A slide on a pneumatic drive meets a fixed stop at each end of its stroke. This part is what the stop strikes.

- Datum: the stop's axis; x points away from the slide plate, z toward its load face.
- The stop has a polyurethane buffer, 15 mm across, inside a steel rim 20 mm across. After 2 mm the rim hits too.
- The part sits on the end of an aluminium housing, which reaches to x = 12.5, z = 13 and z = -32.5, and has M3 threads at (-4, 8.5) and (8, -10), 8 mm deep.
- It also keeps in a scraper whose lobe is centred at (1.5, -17.9).
- A flat band runs past, 16.75 mm from the axis, on the side that faces 30° below -x.
- Above z = 5.5 the slide takes up everything left of x = -10.5; below that a guide block does, left of x = -12.
- The drive's barrel lies flush with the band on both sides of it, and below z = -29 it takes up everything left of x = 2.
- Load: 643 N held, plus the rest of the impact.
- One part for both ends; 6,000 a year.

The steel rim would dent aluminium, so the housing gets a face of C45, 5 mm thick. It is laser cut, drilled, tumbled and blackened.

The outline follows the housing's skin on the outside. Toward the band it is cut on a slant that leaves 0.8 mm, close enough to cover the scraper's lobe and hold it in. Beside the slide it steps back to x = -9.5, 1 mm clear.

One M3 screw sits only 9.4 mm from the stop's axis, under the rim, so its head has to be flush. Both holes are 3.4 mm, countersunk to 6.8.

The outline isn't symmetrical, so the plate at the other end lies with its other face outward. Countersinking both faces makes one part serve both ends. Each countersink is 1.7 mm deep, which leaves 1.6 mm of straight hole between them in the 5 mm plate.

The model, in build123d:

```python
"""Stop plate, drawn in the drive's cross-section: X is the brief's x and Y is its z, with the stop's axis at (65, 64). Z runs through the thickness, from the middle of the plate.

The bore is that of the drive's barrel, centred at BORE_AT. Its slot, which the band covers, opens 30 degrees above +X.
"""

from math import cos, radians, sin, tan
from build123d import *

DRILL_POINT = 140
FLAT = 180
BORE_AT, SLOT_ANGLE = (38.5, 30), 30
BARREL_TOP = 52
SLOT_FACE = 23.2
BLOCK_TOP = 69.5
STOP_PLATE_T = 5
STOP_PLATE_SCREWS = [(61, 72.5), (73, 54)]
STOP_PLATE_LEFT = 55.5
M3_HOLE = 3.4
M3_SINK = 6.8
HOUSING_LEFT = 53.5
HOUSING_RIGHT = 77.5
HOUSING_TOP = 77
HOUSING_BOTTOM = 31.5
HOUSING_STEP = 35.8


def at_slot(u, v):
    """The place in the section of a point given about the bore."""
    a = radians(SLOT_ANGLE)
    return (BORE_AT[0] + u * cos(a) - v * sin(a), BORE_AT[1] + u * sin(a) + v * cos(a))


def at_height(u, y):
    """Where the plane u, square to the slot, reaches the height y."""
    return at_slot(u, (y - at_slot(u, 0)[1]) / cos(radians(SLOT_ANGLE)))


def upward(face):
    return face if face.normal_at().Z > 0 else -face


def outline(corners):
    """A face from corners (x, y) or (x, y, radius)."""
    with BuildSketch(mode=Mode.PRIVATE) as sketch:
        with BuildLine():
            Polyline(*[c[:2] for c in corners], close=True)
        make_face()
        for x, y, r in (c for c in corners if len(c) > 2):
            fillet(sketch.vertices().sort_by_distance((x, y, 0))[0], r)
    return upward(sketch.sketch.face())


def turned(profile):
    """A body of revolution about Z from corners (radius, z)."""
    with BuildPart(mode=Mode.PRIVATE) as body:
        revolve(Plane.XZ * outline(profile), Axis.Z)
    return body.part


def bore(places, *steps, lead=0.0, point=DRILL_POINT):
    """Cuts a stepped hole down the -Z of each place. steps: (diameter, depth); the last ends in a drill's point of that angle."""
    profile, top = [(0, 0.5), (steps[0][0] / 2 + lead, 0.5), (steps[0][0] / 2 + lead, 0)], lead
    for d, depth in steps:
        profile += [(d / 2, -top)] * (top > 0) + [(d / 2, -depth)]
        top = depth
    tool = turned(profile + [(0, -top - round(steps[-1][0] / 2 / tan(radians(point / 2)), 6))])
    add([place * tool for place in places], mode=Mode.SUBTRACT)


def facing(direction, *points):
    """Places whose +Z points along direction."""
    return [Plane(origin=p, z_dir=direction).location for p in points]


def up(z, points):
    return facing((0, 0, 1), *[(x, y, z) for x, y in points])


def down(z, points):
    return facing((0, 0, -1), *[(x, y, z) for x, y in points])


HOUSING_SKIN = [(71, HOUSING_STEP, 1.2), (71.5, HOUSING_BOTTOM, 0.6), (76.6, HOUSING_BOTTOM, 1), (HOUSING_RIGHT, 35, 8), (HOUSING_RIGHT, 71.5, 10), (76.3, HOUSING_TOP, 1)]


def stop_plate_outline():
    clear = SLOT_FACE + 0.8
    return outline([*HOUSING_SKIN, (STOP_PLATE_LEFT, HOUSING_TOP, 0.6), (STOP_PLATE_LEFT, BLOCK_TOP - 1, 0.6), (HOUSING_LEFT, BLOCK_TOP - 3, 0.6),
                    (*at_height(clear, BARREL_TOP), 1), (*at_height(clear, HOUSING_STEP), 1)])


with BuildPart() as plate:
    extrude(stop_plate_outline(), STOP_PLATE_T / 2, both=True)
    sink = (M3_SINK - M3_HOLE) / 2  # from both faces, so that one plate suits both ends
    bore(up(STOP_PLATE_T / 2, STOP_PLATE_SCREWS) + down(-STOP_PLATE_T / 2, STOP_PLATE_SCREWS), (M3_HOLE, STOP_PLATE_T), lead=sink, point=FLAT)

result = plate.part
```
